This is the floor of a hallway shoe chest whose lid is a seat. Measure x from the centre line and y forwards from the unit's rear plane, in mm.

- Above: chest walls of 16 mm board covering 972 × 366 from y 0. Their lower edges have 2.5 mm pilot holes at x ±120 and ±370, y 12 and 358; and at x ±477, y 120 and 250.
- Three posts, 16 wide, stand on it at x 0 and ±366, from y 20 to 84. One may bring down 1000 N.
- Below: a plinth ring of 16 mm boards, 992 × 374 outside, starting at y 2. Its cams take 6 mm bolts with a wood thread 11 mm long at x 0 and ±400, y 10 and 368; and at x ±488, y 189. Its 6 mm dowels stand up 12 at x ±432, y 10 and 368; and at x ±488, y 93 and 285.
- Wet shoes lie on it, and its edge shows.
- Nothing may pass behind y 0.
- 6,000 a year.

The board has to join walls above to a plinth below and carry a post that stands just inside the plinth. I use 16 mm MDF, sawn, then sized and bored on the router and painted white.

At 996 × 378 mm it covers the plinth with 2 mm to spare all round and leaves a 12 mm step in front of the chest. That edge shows, so both faces are eased to 1.5 mm.

A post with 1000 N on it is centred 34 mm from the rear plinth board, on a 342 mm span. That gives 31 N m; if 150 mm of board shares it, the stress is about 5 MPa.

All the holes are bored from below, which keeps the chest floor plain. The wall screws get 4 mm clearance holes with 90° countersinks, so the plinth can close over their heads. Bolt and dowel holes stop at 12.5 mm, leaving 3.5 mm of board above them.

The part in OpenSCAD (millimetres):

```openscad
/* Base. The origin is the middle of the underside, and y runs to the rear: the brief's y is 189 less the y here. */

$fn = 96;
eps = 0.01;

T = 16;                             // painted MDF
EASE = 1.5;                         // radius on the edges that show
HANDS = [-1, 1];                    // left, right
FRONT_W = 972;
CHEST_W = 970;
CHEST_D = 366;
PLINTH_IN = 2;
LEDGE = 12;
BACK_IN = 4;                        // the backs stand in from the sides' rear edges
BASE_W = FRONT_W + 2 * LEDGE;
BASE_D = CHEST_D + LEDGE;
PLINTH_W = BASE_W - 2 * PLINTH_IN;
PLINTH_D = BASE_D - 2 * PLINTH_IN;
END_D = CHEST_D - T;
BOLT_PILOT = 5;
DOWEL_D = 6;
DOWEL_IN = 12;
SHALLOW = DOWEL_IN + 0.5;
CLEARANCE = [[3, 3.2], [3.5, 4], [4, 4.5]];
BOARD_SCREW = [3.5, 40];
PLINTH_CAM_XS = [[-400, 0, 400], [0]];          // along the rails, and along the ends
PLINTH_DOWEL_XS = [[-432, 432], [-96, 96]];
BASE_SCREW_XS = [-370, -120, 120, 370];
BASE_SCREW_YS = [-120, -250];

FRAME_Y = -BACK_IN - T / 2;
WALL_X = CHEST_W / 2 - T / 2;
RAIL_Y = PLINTH_D / 2 - T / 2;      // middles of the plinth boards
END_X = PLINTH_W / 2 - T / 2;

function plinth_points(xs) = [
    for (s = HANDS, x = xs[0]) [x, s * RAIL_Y],
    for (s = HANDS, y = xs[1]) [s * END_X, y]
];

PLINTH_CAMS = plinth_points(PLINTH_CAM_XS);
BASE_DOWELS = plinth_points(PLINTH_DOWEL_XS);
BASE_SCREWS = [
    for (y = [FRAME_Y, -END_D - T / 2], x = BASE_SCREW_XS) [x, y + BASE_D / 2],
    for (s = HANDS, y = BASE_SCREW_YS) [s * WALL_X, y + BASE_D / 2]
];

module eased_section(length) {
    translate([-length / 2, 0])
        offset(r = EASE) offset(delta = -EASE)
            square([length, T]);
}

// A rectangular board with eased edges.
module blank(length, width) {
    intersection() {
        rotate([90, 0, 0])
            linear_extrude(height = width + 2, center = true)
                eased_section(length);
        rotate([90, 0, 90])
            linear_extrude(height = length + 2, center = true)
                eased_section(width);
    }
}

// All holes start from the underside.
module hole(d, depth) {
    translate([0, 0, -eps])
        cylinder(h = depth + eps, d = d);
}

module csk_hole(d, csk_d, depth) {
    hole(d, depth);
    // 90 degree countersink
    translate([0, 0, -eps])
        cylinder(h = csk_d / 2 + eps, r1 = csk_d / 2 + eps, r2 = 0);
}

difference() {
    blank(BASE_W, BASE_D);
    for (p = BASE_SCREWS)
        translate(p)
            csk_hole(lookup(BOARD_SCREW[0], CLEARANCE), 2 * BOARD_SCREW[0], BOARD_SCREW[1]);
    for (p = PLINTH_CAMS)
        translate(p) hole(BOLT_PILOT, SHALLOW);
    for (p = BASE_DOWELS)
        translate(p) hole(DOWEL_D, SHALLOW);
}
```
